- Upright shaft that takes power from a large belt pulley and gives it to a small one below.
- Datum: its lower end, z = 0.
- Bearings: bore 10 mm, width 8, at z 0 to 8 and z 62.1 to 70.1.
- Small pulley: bore 12, z 11.25 to 39.25. Its belt pulls 282 N at z 26.
- Large pulley: hub bore 12, z 45.5 to 60. Its belt pulls 130 N at z 60.
- A loose flange, a spacer and a wave washer fill the gap between the pulleys.
- Both hubs have grooves for 4 mm keys in line with a tooth groove; circlips hold the set from outside.
- Torque 3.3 N m peak, 1059 rpm, either way.
- 6,000 a year.

The shaft carries two belt pulls and passes 3.3 N m between the hubs. I turn it from C45, mill both keyways, and grind it between centres so that both bearing seats share one axis.

- The middle is 11.97 mm, and the pulleys slide on. The ends are 10.005 mm, a light press for the bearings, which stop at the steps.
- Both keyways are 4 mm wide and in one line, so they are milled in one clamping: 20 mm long under the small pulley, 10 mm under the large one.
- Two 11.5 mm grooves take the circlips just outside the pulleys, where bending is lower than between them.

The lower bearing takes at most 195 N. At the small pulley's middle that makes 195 × 22 = 4.3 N m. With the keyway the section has about 131 mm³, so the stress is 33 MPa. The short key, 6 mm of it straight and 1.5 mm deep in the hub, bears 61 MPa at peak torque.

CAD program (build123d, mm):

```python
"""Output shaft, its lower end on z = 0. The heights in the constants down to KEYS count from 4.5 mm below that end."""

import math
from build123d import *

B6000 = (10, 26, 8, 15.1, 4.8)
K5 = 0.005
WAVE_6000 = (25.6, 21.4, 0.35, 1.4)
CLIP_12 = (11.5, 1, 1.1, 1.8, 3.3, 3.4, 1.7, 3.3)
CENTRE_DRILL_D = 3  # centre holes in the shafts' ends
OUTPUT_BELT_W = 25
OUTPUT_BELT_Z = 18
PULLEY_FLANGE_T = 1.5
OUTPUT_FACE = 26.5
LARGE_HUB_Z = 50
LARGE_HUB_L = 14.5
OUTPUT_BORE = 12
OUTPUT_D = 11.97
OUTPUT_PULLEY_Z = OUTPUT_BELT_Z - (OUTPUT_FACE - OUTPUT_BELT_W) / 2 - PULLEY_FLANGE_T
LOWER_BEARING_Z, UPPER_SEAT_Z = 4.5, 76
UPPER_BEARING_Z = UPPER_SEAT_Z - WAVE_6000[3] - B6000[2]
KEY_W = 4
KEY_DEPTH = 2.5
KEYS = ((30, 20), (57, 10))  # height of the middle, length


def journal(d):
    return d + K5


OUTPUT_L = UPPER_BEARING_Z + B6000[2] - LOWER_BEARING_Z
OUTPUT_STEPS = [(journal(B6000[0]), 0, B6000[2]), (OUTPUT_D, B6000[2], OUTPUT_L - B6000[2]), (journal(B6000[0]), OUTPUT_L - B6000[2], OUTPUT_L)]
OUTPUT_GROOVES = [OUTPUT_PULLEY_Z - CLIP_12[1] - LOWER_BEARING_Z, LARGE_HUB_Z + LARGE_HUB_L + CLIP_12[1] - CLIP_12[2] - LOWER_BEARING_Z]
SHAFT_EDGE = 0.3


def shaft_profile(steps):
    """A stepped shaft's outline (r, z), with a chamfer on each end and each rising step."""
    points = []
    for k, (d, start, end) in enumerate(steps):
        before, after = steps[k - 1][0] if k else 0, steps[k + 1][0] if k + 1 < len(steps) else 0
        points += [(d / 2 - SHAFT_EDGE, start), (d / 2, start + SHAFT_EDGE)] if d > before + 2 * SHAFT_EDGE else [(d / 2, start)]
        points += [(d / 2, end - SHAFT_EDGE), (d / 2 - SHAFT_EDGE, end)] if d > after + 2 * SHAFT_EDGE else [(d / 2, end)]
    return points


def stepped_shaft(steps, grooves, clip):
    """Half section of a shaft with its centre holes and circlip grooves."""
    start, end, centre = steps[0][1], steps[-1][2], CENTRE_DRILL_D / 2
    deep = centre / math.tan(math.radians(30))
    with BuildSketch(Plane.XZ) as half:
        Polygon((0, start + deep), (centre, start), *shaft_profile(steps), (centre, end), (0, end - deep), align=None)
        with Locations(*[(clip[0] / 2, z) for z in grooves]):
            Rectangle(1, clip[2], align=(Align.MIN, Align.MIN), mode=Mode.SUBTRACT)
    return half.sketch


with BuildPart() as shaft:
    revolve(stepped_shaft(OUTPUT_STEPS, OUTPUT_GROOVES, CLIP_12), Axis.Z)
    with BuildSketch(Plane.YZ.offset(OUTPUT_BORE / 2 - KEY_DEPTH)):
        for middle, length in KEYS:
            with Locations((0, middle - LOWER_BEARING_Z)):
                SlotOverall(length, KEY_W, rotation=90)
    extrude(amount=KEY_W, mode=Mode.SUBTRACT)

result = shaft.part
```
